Two of these contacts meet face to face inside a vacuum bottle and make or break the circuit. With two per bottle, we need 40,000 a year.

Each is brazed to the end of a copper stem, one 18 mm and the other 23.5 mm across. Both stems have a central socket, 12 mm in diameter and 3.5 mm deep, with a 0.4 mm chamfer at its mouth. With the contacts shut, the two stem ends stand 8 mm apart. A floating metal shield surrounds the pair at 38.8 mm diameter; leave at least 4 mm of vacuum to it.

They carry 400 A, are pressed together with 424 N (350 N from the contactor's spring and 74 N from the air in the bottle's bellows) and open by 4 mm. They must break 4 kA without welding and withstand 60 kV when open. Over a million operations the pair may lose 2 mm in thickness.

Copper carries the current and chromium resists welding and erosion, so the disc is copper-chromium. It is pressed and sintered near shape, then turned dry, since cutting fluid in the pores would spoil the vacuum.

At 4 kA the arc does not need driving round, so the face is plain. The disc is 26 mm across, which leaves 6.4 mm to the shield. A 1.5 mm radius on the front edge eases the field there and leaves a flat of 23 mm diameter, 415 mm².

Half of the 8 mm between the stems gives a thickness of 4 mm, so 3 mm remains when each disc has lost its 1 mm. The spigot is 11.9 mm across and 3.4 mm long. It centres the disc in the socket and leaves 0.1 mm on diameter and depth for braze. Its 0.2 mm root radius clears the socket's chamfer.

The model, in build123d:

```python
"""Contact. A plain butt contact: its face is z = 0, and its spigot centres it in the stem."""

from build123d import *

EDGE = 0.4
ROOT_R = 0.2
CONTACT_D, CONTACT_T, CONTACT_R = 26, 4, 1.5
SOCKET_D, SOCKET_DEPTH, BRAZE_GAP = 12, 3.5, 0.1
SPIGOT_D, SPIGOT_H = SOCKET_D - BRAZE_GAP, SOCKET_DEPTH - BRAZE_GAP
UP = (Align.CENTER, Align.CENTER, Align.MIN)


def ring_edge(part, d, z):
    """The circular edge of diameter d at height z."""
    return [e for e in part.edges().filter_by(GeomType.CIRCLE) if abs(2 * e.radius - d) + abs(e.arc_center.Z - z) < 1e-4]


with BuildPart() as contact:
    Cylinder(CONTACT_D / 2, CONTACT_T, align=UP)
    Cylinder(SPIGOT_D / 2, CONTACT_T + SPIGOT_H, align=UP)
    fillet(ring_edge(contact, CONTACT_D, 0), CONTACT_R)
    fillet(ring_edge(contact, SPIGOT_D, CONTACT_T), ROOT_R)
    chamfer(ring_edge(contact, SPIGOT_D, CONTACT_T + SPIGOT_H) + ring_edge(contact, CONTACT_D, CONTACT_T), EDGE)

result = contact.part
```
